Needed: the closed bottom end of a vacuum capacitor, which also carries the fixed electrodes and the current to the terminal. The datum is the face on which the electrodes sit; "outward" is toward the air.

- Seven nested cans sit on the datum, 3.5 mm thick together, each with an 84 mm centre hole. They must be concentric.
- The housing's neck is 155 mm in bore and 158 mm outside, and ends 14 mm outward. A vacuum joint is made there, after all furnace joining.
- A terminal ring, 130 by 106 mm, sits centred on the air side. Its far face is 18 mm outward, and its height is cut to suit.
- A cup of the opposite pole, 82 mm across with 6 mm corners, comes within 9 mm of the datum. Keep at least 1.5 mm from it.
- One atmosphere acts on the air side; 215 A rms.
- 1,000 a year.

Oxygen-free copper carries the current, brazes cleanly and suits a vacuum. A forged pan saves cutting the lip out of a thick disc, and it is then turned all over.

The web is 5 mm. As a freely held disc it sees about 30 MPa under one atmosphere; at 3.5 mm it would see 62 MPa, too much for annealed copper.

The lip is 1.5 mm thick, so a weld at its edge loses little heat into the web. It ends in a 1 mm bead, 158 mm across, that hangs on the housing's neck and melts into the weld. A 1 mm chamfer leads the plate into the neck.

A spigot 83.94 mm across and 6 mm high centres the can stack. It is a ring with a 78 mm bore, so the face under the cup stays 9 mm away instead of 3, and its edges are rounded to 1 mm. On the air side a 0.5 mm step centres the terminal ring.

CAD program (CadQuery, mm):

```python
"""Lower plate."""

import cadquery as cq

BRAZE_GAP, PLAY = 0.06, 0.06  # on the diameter of a brazed seat, and of a slide or spigot
EDGE = 0.5
RIM_D = 158
BEAD_H = 1
LIP_BORE = 152
PLATE_D, PLATE_T, WELL = 155, 5, 10  # the end plates lie a well's depth inside the rims
RING_D = 130
RING_SEAT = 0.5
CAN_HOLE = 84
SPIGOT_D, SPIGOT_BORE, SPIGOT_H, SPIGOT_R = CAN_HOLE - BRAZE_GAP, 78, 6, 1  # centres a set of cans


def end_plate():
    """A pan whose lip hangs on the housing's neck by a bead for the weld; the terminal ring's seat is z = 0."""
    d = PLATE_D - PLAY
    return (
        cq.Workplane("XY", origin=(0, 0, -PLATE_T))
        .circle(d / 2)
        .extrude(PLATE_T + WELL)
        .faces("<Z")
        .edges()
        .chamfer(2 * EDGE)
        .faces(">Z")
        .workplane(offset=-BEAD_H)
        .circle(RIM_D / 2)
        .extrude(BEAD_H)
        .faces(">Z")
        .workplane()
        .hole(LIP_BORE, WELL - RING_SEAT)
        .faces(">Z")
        .workplane()
        .hole(RING_D + BRAZE_GAP, WELL)
    )


spigot = (
    cq.Workplane("XY", origin=(0, 0, -PLATE_T - SPIGOT_H))
    .circle(SPIGOT_D / 2)
    .circle(SPIGOT_BORE / 2)
    .extrude(SPIGOT_H)
    .faces("<Z")
    .edges()
    .fillet(SPIGOT_R)
)

result = end_plate().union(spigot)
```
